Needed: the second rotating member of a micro servo's gear train. It takes the motor's speed down by five and passes it on to a wheel that turns four times slower.

Datum: its underside, resting on a fixed Ø2.3 mm boss; z up, mm.

- Runs free on a fixed, hardened pin, Ø1.2.
- Driven by a 9-tooth pinion: module 0.2, shift +0.38, centre distance 5.4, z −0.15 to 1.25.
- Drives a 48-tooth wheel: module 0.2, shift −0.4, addendum 1.15 modules, tip Ø9.9, centre distance 6.0, z 0.85 to 1.55.
- All teeth 20° pressure angle.
- The next gear on the pin stands on this one at z 1.8.
- 0.011 N m at stall, up to 4,000 rpm, both ways.
- Greased for life, −20 to +60 °C; 100,000 a year.

The two ratios fix the teeth: 45 on the wheel, 12 on the pinion. The wheel that this gear drives reaches within 1.05 mm of the pin's axis, so it passes over this gear's own wheel. A wheel 0.6 mm thick keeps 0.25 mm clear of it.

The pinion has to start right on top of the wheel, and a hob would have no run-out there. Wheel and pinion are therefore moulded as one in 42CrMo4 and sintered, with no joint to slip.

The pinion's shift of +0.4 leaves 0.38 mm of steel between root and bore. Its teeth see about 9.4 N: 9.4 / (0.7 × 0.2 × 0.3) = 220 MPa, so the part is hardened and tempered to 48 HRC. The wheel's teeth are 0.15 module longer than standard, to keep contact when load opens the centres, and 0.04 mm thinner for backlash.

The bore has 0.03 mm of play and is sized by broach. The pinion runs up to 1.8 mm and serves as the step for the next gear.

The part in CadQuery (millimetres):

```python
"""Gear 1."""

import math
import cadquery as cq


class Stage:
    def __init__(self, module, pinion, wheel, shift, backlash):
        self.module = module
        self.pinion = pinion
        self.wheel = wheel
        self.shift = shift
        self.backlash = backlash


STAGES = [Stage(0.2, 9, 45, 0.38, 0.04), Stage(0.2, 12, 48, 0.4, 0.04)]
PRESSURE_ANGLE, ADDENDUM, DEDENDUM, LONGER, ROOT_ROUND = 20.0, 1.0, 1.25, 0.15, 0.2  # the last four in modules
THRUST_H, GEAR_GAP = 0.2, 0.25
WHEEL_T = [0.6, 0.7, 1.2]
WHEEL_Z = [THRUST_H + sum(WHEEL_T[:k]) + k * GEAR_GAP for k in range(3)]
GEAR_L = WHEEL_Z[2] - WHEEL_Z[0]
RUN_PLAY = 0.03
BORE_CHAMFER = 0.2
PIN_D = 1.2


def polar(radius, angle):
    return radius * math.cos(angle), radius * math.sin(angle)


def gear_outline(module, teeth, shift, addendum=ADDENDUM, dedendum=DEDENDUM, backlash=0.0):
    """Involute spur teeth with round roots, with one tooth on +x."""
    alpha, pitch_r = math.radians(PRESSURE_ANGLE), module * teeth / 2
    base_r, tip_r, root_r = pitch_r * math.cos(alpha), pitch_r + (shift + addendum) * module, pitch_r + (shift - dedendum) * module
    foot_r = root_r + ROOT_ROUND * module
    if abs(base_r - foot_r) < module / 20:
        foot_r = base_r
    thickness = module * (math.pi / 2 + 2 * shift * math.tan(alpha)) - backlash

    def half_angle(r):
        roll = math.acos(min(base_r / r, 1))
        return thickness / (2 * pitch_r) + math.tan(alpha) - alpha - math.tan(roll) + roll

    start_r = max(foot_r, base_r)
    radii = [start_r + (tip_r - start_r) * f for f in (0, 0.1, 0.3, 0.6, 1)]
    step = 2 * math.pi / teeth
    outline = cq.Workplane("XY").moveTo(*polar(foot_r, -half_angle(foot_r)))
    for middle in (k * step for k in range(teeth)):
        rising = [polar(r, middle - half_angle(r)) for r in radii]
        falling = [polar(r, middle + half_angle(r)) for r in reversed(radii)]
        if start_r > foot_r:
            outline = outline.lineTo(*rising[0])
        outline = (
            outline.spline(rising[1:], includeCurrent=True)
            .threePointArc(polar(tip_r, middle), falling[0])
            .spline(falling[1:], includeCurrent=True)
        )
        if start_r > foot_r:
            outline = outline.lineTo(*polar(foot_r, middle + half_angle(foot_r)))
        outline = outline.threePointArc(polar(root_r, middle + step / 2), polar(foot_r, middle + step - half_angle(foot_r)))
    return outline.close()


def pinion_outline(stage):
    return gear_outline(stage.module, stage.pinion, stage.shift, dedendum=DEDENDUM + LONGER)


def wheel_outline(stage):
    return gear_outline(stage.module, stage.wheel, -stage.shift, addendum=ADDENDUM + LONGER, backlash=stage.backlash)


shaft_d = PIN_D

driven, driving = STAGES
wheel = wheel_outline(driven).extrude(WHEEL_T[0])
pinion = pinion_outline(driving).extrude(GEAR_L).rotate((0, 0, 0), (0, 0, 1), 180 + 180 / driving.pinion)

result = (
    wheel.union(pinion)
    .faces("<Z")
    .workplane(origin=(0, 0, 0))
    .cskHole(shaft_d + RUN_PLAY, shaft_d + RUN_PLAY + 2 * BORE_CHAMFER, 90)
)
```
